Four of these hang under the top plate of a sprung vehicle drive unit and guide its wheel box up and down; that makes 1600 a year.

Measure from the upper end face, downward.
- At 0 it sits in a round recess in the plate, 22.1 mm across and 1 mm deep. An M6 screw comes down through the plate and reaches 8.5 mm into the post.
- A bronze ring with a 16 mm bore and a 5 mm land slides on it. The land's centre moves between 28.25 and 16.25 mm. Play should be about 0.06 mm.
- At 34 mm a spring seat is clamped to the lower end by an M6 screw that reaches 9 mm in.

Each post carries 2.45 kN upward from its spring. The ring pushes sideways with 300 N at peak, or 600 N if only two posts take the pull. Some dust, no lubrication in service beyond the first grease.

The worst side load acts with the ring at its lowest: 600 N at 28 mm is 17 N m at the plate. A straight 16 mm end would rock about an edge only 8 mm from its axis. A collar 22 mm across and 2.5 mm high fills the plate's recess and moves that edge out to nearly 11 mm, so the same screw keeps the joint shut against more moment.

The shank itself has plenty in hand. Even where the M6 thread hollows it, 17 N m gives about 44 MPa.

C45 turns well and takes induction hardening. The shank is then ground and hard chromed, against dust and wear. It is made 15.92 mm across, and the chrome closes the play in the ring to 0.06 mm.

Both ends have M6 threads 11 mm deep. With their drill points' allowance they still leave 6 mm solid between them in the 34 mm length.

The part in build123d (millimetres):

```python
"""Post. Its collar keeps the joint shut up to 30 N m. z = 0 is the lower end face; the upper one, from which the brief measures down, is at z = 34."""

from build123d import *

PITCH = {3: 0.5, 4: 0.7, 5: 0.8, 6: 1.0}
LEAD_IN = 0.5
POST_D = 16
POST_L = 34
POST_PLAY = 0.08  # 0.06 once it is chromed
POST_COLLAR_D, POST_COLLAR_H = 22, 2.5
THREAD_L = {"post": 11, "deck": 12, "bar": 12, "cover": 7.5, "case": 10, "motor": 11, "clamp": 6, "spindle": 9.5, "rim": 14, "flange": 7.5}
POST_SECTION = [(0, 0), (POST_D - POST_PLAY, 0, LEAD_IN), (POST_D - POST_PLAY, POST_L - POST_COLLAR_H, -LEAD_IN), (POST_COLLAR_D, POST_L - POST_COLLAR_H, 0.3),
                (POST_COLLAR_D, POST_L, 0.3), (0, POST_L)]
DOWN = (Align.CENTER, Align.CENTER, Align.MAX)


def half_section(corners):
    """A sketch to revolve about Z."""
    with BuildSketch(Plane.XZ) as sketch:
        with BuildLine():
            Polyline(*[(d / 2, z) for d, z, *_ in corners], close=True)
        make_face()
        for d, z, size in (c for c in corners if len(c) == 3):
            corner = sketch.vertices().sort_by_distance((d / 2, z, 0))[0]
            if size > 0:
                chamfer(corner, size)
            else:
                fillet(corner, -size)
    return sketch.sketch


def drilled(d, depth):
    """A blind hole, down from each current location."""
    Cylinder(d / 2, depth, align=DOWN, mode=Mode.SUBTRACT)


def tapped(d, depth):
    """A blind thread, drilled three pitches deeper."""
    drilled(d, depth)
    drilled(d - PITCH[d], depth + 3 * PITCH[d])


def above(places, z):
    return Locations(*[Location((x, y, z)) for x, y in places])


def below(places, z):
    return Locations(*[Location((x, y, z), (180, 0, 0)) for x, y in places])


with BuildPart() as post:
    revolve(half_section(POST_SECTION), Axis.Z)
    with above([(0, 0)], POST_L):
        tapped(6, THREAD_L["post"])
    with below([(0, 0)], 0):
        tapped(6, THREAD_L["post"])

result = post.part
```
